A finger latch keeps a pool robot's door shut. We need the piece that carries latch and spring under the door. The datum is the latch's pivot axis; "ahead" is toward the hinge.

- Pivot: a knurled pin, 3 x 50 mm, pressed into this piece at ±18.5 mm.
- The latch's ears start 20.4 mm to either side. Its plate is behind the pivot, with its inner face 6.1 mm back at a height of 4 mm below the axis.
- Travel is 12°, the plate's top moving in. This piece must stop it at both ends.
- Spring: 5 mm across, 13 long as fitted, 7 mm above the axis, front end 10.5 mm ahead. A stem on the latch runs inside; at 12° its tip is 10.4 mm ahead.
- Door: two 2.9 mm screws at ±10 mm, 23.5 ahead, on seats 1 mm below the axis. A rib at the same level, 38.5 ahead.
- Free height above the axis: 12 mm.
- Pull on the pivot: 50 N. Pool water.
- 30,000 a year.

The pull acts 23.5 mm behind the screws and tries to tip the bracket. I extend the base forward as a heel that bears on the door's rib, so the screws only work in tension. The base is 39 mm wide and 3 mm thick. At the screw holes the stress is 50 x 23.5 / 49 = 24 MPa, which acetal carries.

Two arms, 3 mm thick, hold the pin in 2.95 mm holes. Their outer faces are 40 mm apart, which leaves the latch's ears 0.4 mm a side. The arms' rear ends touch the latch plate and stop it when shut.

A small wall stands just ahead of the spring's front end. It takes the spring's thrust, and the latch's stem meets it at 12°, so it is the open stop as well. Two posts, 5.4 mm apart, keep the spring in line while the latch goes on. Side pins in the mould form the pin holes.

The model, in OpenSCAD:

```openscad
// Latch bracket, in the robot's coordinates: the pivot axis runs along x at y = 171.5, z = 201.
// Ahead, toward the hinge and the robot's nose, is -y; up is +z.

$fn = 96;
eps = 0.01;

SIDES = [1, -1];  // left, right; the nose points to -y

WALL = 3;
DRAFT = 0.6;
CLEAR = 3.2;  // hole for a 2.9 screw
RIM_Z = 191;
TAIL_Y = 181.5;
TAIL_TILT = 15;
LATCH_Y = 171.5;
LATCH_Z = 201;
LATCH_PIN = 3;
BRACKET_Z = 200;
BRACKET_SCREWS = [[-10, 148], [10, 148]];
BRACKET_X = 20;
HEEL_Y = 130;
SPRING_Y = 161;
SPRING_D = 5;

pivot = [LATCH_Y, LATCH_Z];
base = BRACKET_Z - WALL;
stop_y = TAIL_Y - (base - RIM_Z) * tan(TAIL_TILT) - 2.2 / cos(TAIL_TILT);

function polar(r, angle, centre = [0, 0]) = centre + r * [cos(angle), sin(angle)];

module rounded(w, l, r) {
    offset(r) offset(delta = -r) square([w, l], center = true);
}

// A rib or block: w by l at its foot, narrowing upward.
module pad(depth, w, l) {
    inset = 2 * depth * tan(DRAFT);
    linear_extrude(depth, scale = [(w - inset) / w, (l - inset) / l])
        square([w, l], center = true);
}

// A side wall in side view, carried along x.
module cheek() {
    rotate([90, 0, 90])
        linear_extrude(WALL, center = true)
            polygon(concat(
                [[140, base], [stop_y, base], [stop_y - 0.4, base + 1.2]],
                [for (i = [0:24]) polar(3.6, 10 + i * 90 / 24, pivot)],
                [[140, BRACKET_Z + 0.5]]
            ));
}

difference() {
    union() {
        translate([0, (HEEL_Y + 164) / 2, base])
            linear_extrude(WALL) rounded(2 * BRACKET_X - 1, 164 - HEEL_Y, 2);
        for (s = SIDES)
            translate([s * (BRACKET_X - WALL / 2), 0, 0]) cheek();
        translate([0, SPRING_Y - 1.4, BRACKET_Z - 1]) pad(13, 16, 3);
        for (s = SIDES)
            translate([s * (SPRING_D / 2 + 1.2), SPRING_Y + 1, BRACKET_Z - 1]) pad(12, 2, 4);
    }
    translate([-30, LATCH_Y, LATCH_Z])
        rotate([0, 90, 0]) cylinder(h = 60, d = LATCH_PIN - 0.05);
    for (p = BRACKET_SCREWS)
        translate([p[0], p[1], base - eps]) cylinder(h = WALL + 2 * eps, d = CLEAR);
}
```
